- One a year: the rear right corner cover of a serving robot's base, which also aims three sensors.
- Datum: floor under the wheel axle; x right, y to the rear, z up.
- Outer shape: side at x 210, back at y 275, top at z 180, lower edge z 36; side edges rounded 45 mm, top rear edge 70 mm.
- It meets a removable rear cover at x 113, which needs a ledge to lie on, and a side cover at y 112, which brings its own ledge.
- It stands on a 4 mm floor plate, top at z 44, with 4.5 mm holes at (186, 246) and (190, 141).
- Three sensors with M16 × 1 threads, 15 mm long, held by nuts. Two sonars at z 92: one looks straight back at x 130, one looks out at 45 degrees from the rounded corner. A drop sensor at (160, 265, 92) looks back and 45 degrees down.
- Knocks from chairs and feet.

Three sensors at three angles in a curved corner suit printing. In PA12 powder each seat simply grows square to its sensor, and a single piece needs no mould.

The skin is 3 mm thick. Along the rear cover's seam a ledge reaches 7 mm under the joint, set 0.6 mm below the cover's inner face so that the cover lies flush. Two feet of 13 mm diameter and 12 mm height stand on the floor plate, webbed to the nearest wall. They hold M4 brass inserts, and the screws come from below, out of sight.

The sonars sit in 24 mm bosses, which give their nuts a flat face 8 mm behind the outer surface. Their holes are 16.6 mm. The drop sensor sits back in a 23 mm recess with a 4 mm floor, so it can look down at 45 degrees without standing out of the back. It sees the floor at about y 357, some 80 mm behind the cover.

CAD program (CadQuery, mm):

```python
"""Rear right shell."""

import math
import cadquery as cq

BASE_W, BASE_L, BASE_TOP, SKIRT_Z = 420, 550, 180, 36
NOSE_R, EDGE_R = 70, 45
SEAM_X, SEAM_GAP = 113, 0.6
WALL, LAP, PLAY = 3, 7, 0.3  # skin, the lip under a seam, and room beside printed faces
ARCH_Y = 112  # seam between wheel arch and corner shell
SHELL_BOSS_D, SHELL_BOSS_H = 13, 12
CORNER_SCREWS = [(186, -246), (190, -141)]
SONAR_D, SONAR_BOSS, SONAR_Z, SONAR_X = 16, 8, 92, 130  # each rear corner has one in its back and one in its round
PLATE_T = 4
FLOOR_Z = 40
FLOOR_TOP = FLOOR_Z + PLATE_T
DROP_WALL, REAR_DROP_X, REAR_DROP_DEPTH, REAR_DROP_TILT = 4, 160, 10, 45
INSERT_L = {4: 8, 5: 10, 6: 12}
FAR = 600


def rear_sensors():
    """In the right rear corner: the sonar in its back, the sonar in its round, and the drop sensor."""
    reach = EDGE_R * math.sqrt(0.5)
    tilt = math.radians(REAR_DROP_TILT)
    return [
        cq.Plane((SONAR_X, BASE_L / 2, SONAR_Z), (1, 0, 0), (0, 1, 0)),
        cq.Plane((BASE_W / 2 - EDGE_R + reach, BASE_L / 2 - EDGE_R + reach, SONAR_Z), (1, -1, 0), (1, 1, 0)),
        cq.Plane((REAR_DROP_X, BASE_L / 2 - REAR_DROP_DEPTH, SONAR_Z), (1, 0, 0), (0, math.sin(tilt), -math.cos(tilt))),
    ]


def zone(x=(-FAR, FAR), y=(-FAR, FAR), z=(-FAR, FAR)):
    return cq.Workplane("XY", origin=(x[0], y[0], z[0])).box(x[1] - x[0], y[1] - y[0], z[1] - z[0], centered=False)


def hull(inset=0):
    """The base's outer body, or the room that lies inset inside it."""
    return (
        cq.Workplane("XY")
        .box(BASE_W - 2 * inset, BASE_L - 2 * inset, BASE_TOP - inset, centered=(True, True, False))
        .edges("|X and >Z")
        .fillet(NOSE_R - inset)
        .faces("|X")
        .edges("not <Z")
        .fillet(EDGE_R - inset)
    )


def insert_hole(d, x, y, z):
    """Hole for a heat-set insert, upward from its place, with a lead-in."""
    r = (d + 1) / 2
    lead_in = cq.Solid.makeCone(r + 0.4, r, 0.4, cq.Vector(x, y, z))
    return cq.Workplane("XY", origin=(x, y, z)).circle(r).extrude(INSERT_L[d] + 2).union(cq.Workplane(obj=lead_in))


def shell_bosses(body, spots):
    """Feet that stand on the floor plate, each webbed to the nearest wall and drilled for an M4 insert."""
    for x, y in spots:
        out_x, out_y = x - (BASE_W / 2 - EDGE_R), min(y + BASE_L / 2 - EDGE_R, 0)
        boss = cq.Workplane("XY", origin=(x, y, FLOOR_TOP)).circle(SHELL_BOSS_D / 2).extrude(SHELL_BOSS_H)
        web = (
            cq.Workplane("XY")
            .box(EDGE_R - math.hypot(out_x, out_y) - 1.5, SHELL_BOSS_D, SHELL_BOSS_H, centered=(False, True, False))
            .rotate((0, 0, 0), (0, 0, 1), math.degrees(math.atan2(out_y, out_x)))
            .translate((x, y, FLOOR_TOP))
        )
        body = body.union(boss).union(web).cut(insert_hole(4, x, y, FLOOR_TOP))
    return body


def side_shell(y):
    """A length of the right side, solid, with the rebate on which nose and tail lie."""
    return (
        hull()
        .intersect(zone((SEAM_X - LAP, FAR), y, (SKIRT_Z, FAR)))
        .cut(zone((0, SEAM_X + SEAM_GAP / 2)).cut(hull(WALL + SEAM_GAP)))
        .cut(zone((0, SEAM_X + SEAM_GAP / 2), z=(0, FLOOR_TOP + 2)))
        .cut(hull(WALL).intersect(zone(z=(0, FLOOR_TOP + 2))))
    )


def make_front_right_shell():
    body = (
        side_shell((-FAR, -ARCH_Y - SEAM_GAP / 2))
        .cut(hull(WALL).intersect(zone((SEAM_X + LAP, FAR))))
        .cut(hull(2 * WALL))
    )
    return shell_bosses(body, CORNER_SCREWS)


def make_rear_right_shell():
    body = make_front_right_shell().mirror("XZ")
    *sonars, drop = rear_sensors()
    for place in sonars:
        body = body.union(cq.Workplane(place).circle(SONAR_D / 2 + 4).extrude(-SONAR_BOSS))
    pocket = cq.Workplane(drop).workplane(offset=-DROP_WALL).circle(SONAR_D / 2 + 6.5).extrude(40)
    body = body.union(pocket.intersect(hull(1)))
    body = body.cut(cq.Workplane(drop).circle(SONAR_D / 2 + 3.5).extrude(40))
    for place in [*sonars, drop]:
        body = body.cut(cq.Workplane(place).circle(SONAR_D / 2 + PLAY).extrude(-2 * SONAR_BOSS))
    return body


result = make_rear_right_shell()
```
